Two feet per figure, 600 a year, for a desk robot that sits with its legs out and its soles toward the viewer.

The leg comes from behind, 8 mm above the desk, and ends in a 9 mm round flat. From that flat a plug stands forward: 8 mm high, 5 mm wide, 4 mm long. It is glued into the foot. Use the point on the desk below the flat's centre as datum. The other foot's centre is 36.4 mm to the side, and a clear gap should show between the two.

The heel rests on the desk and helps to steady the figure. A finger may push the sole back with 20 N anywhere up to its top. The sole is the most visible surface of the legs, so it must look clean.

The sole is on show, so the print direction comes first. The foot is a PLA filament print lying on its flat back, sole up. The layers then draw nested ovals on the domed sole, and no support touches it.

The shape is an oval 21.6 mm wide and 14.6 deep in full, cut off 4.4 mm behind its middle. That leaves 11.7 mm of thickness. The sides leave the bed at about 48° from upright and the toe at 55°, which prints unsupported; the full oval would not.

It is 32 mm high with a domed toe. The heel is flat for 18.4 mm across, with its edge rounded at 1.6 mm. The two feet stand 14.8 mm apart.

The socket is 8.2 × 5.2 mm and 4.4 deep, so the plug has 0.1 mm of play a side and sets the foot upright within 2°. Nearly 4 mm of plastic remains below it.

The socket is 0.4 mm deeper than the plug is long. Its end prints as a bridge and sags a little, so at a depth of only 4 mm the plug could strike it before the leg's flat meets the foot. The 0.4 mm also leaves room for glue.

The model, in CadQuery:

```python
"""Foot. It is printed sole up, so that its layers draw nested ovals on the crown of the sole.

It is drawn standing, with y to the back and z up. The origin is on the desk under the oval's middle, 4.4 mm in front of the brief's datum.
"""

import cadquery as cq

KEY_PLAY, PEG_R = 0.1, 0.8  # the plug's play a side in its socket, and the radius of its corners
MOUTH = 0.3
HIP_Z = 8
ANKLE_W, ANKLE_T, ANKLE_L = 8, 5, 4  # the ankle's plug in the foot
TIP_ROOM = 0.4  # past the plug's tip, for glue and the sag of the socket's bridged end
FOOT_W = 21.6
FOOT_T = 14.6
FOOT_H = 32
TOE_H = 14
HEEL_R = 1.6
FOOT_BACK = 4.4  # the flat that it is printed on, behind its middle


def rearward(y, z=0):
    """A plane across the figure, seen from behind: its z points to the back."""
    return cq.Plane(origin=(0, y, z), xDir=(-1, 0, 0), normal=(0, 1, 0))


def peg_section(width, thickness, play=0):
    """A flat tenon, wide along x."""
    return (
        cq.Sketch()
        .rect(width + 2 * play, thickness + 2 * play)
        .vertices()
        .fillet(PEG_R + play)
        .reset()
    )


socket = (
    cq.Workplane(rearward(FOOT_BACK, HIP_Z))
    .placeSketch(
        peg_section(ANKLE_W, ANKLE_T, KEY_PLAY).moved(cq.Location((0, 0, 0), (0, 0, 1), 90))
    )
    .extrude(-(ANKLE_L + TIP_ROOM))
)

round_foot = (
    cq.Workplane("YZ")
    .lineTo(FOOT_W / 2 - HEEL_R, 0)
    .tangentArcPoint((FOOT_W / 2, HEEL_R), relative=False)
    .lineTo(FOOT_W / 2, FOOT_H - TOE_H)
    .ellipseArc(FOOT_W / 2, TOE_H, 0, 90)
    .close()
    .revolve(360, (0, 0, 0), (0, 1, 0))
)
flatten = cq.Matrix([[1, 0, 0, 0], [0, FOOT_T / FOOT_W, 0, 0], [0, 0, 1, 0]])
behind = cq.Workplane(rearward(FOOT_BACK)).rect(2 * FOOT_W, 3 * FOOT_H).extrude(FOOT_T)

foot = cq.Workplane(obj=round_foot.val().transformGeometry(flatten)).cut(behind).cut(socket)
mouth = [edge for wire in foot.faces(">Y").val().innerWires() for edge in wire.Edges()]
foot = foot.newObject(mouth).chamfer(MOUTH)

result = foot
```
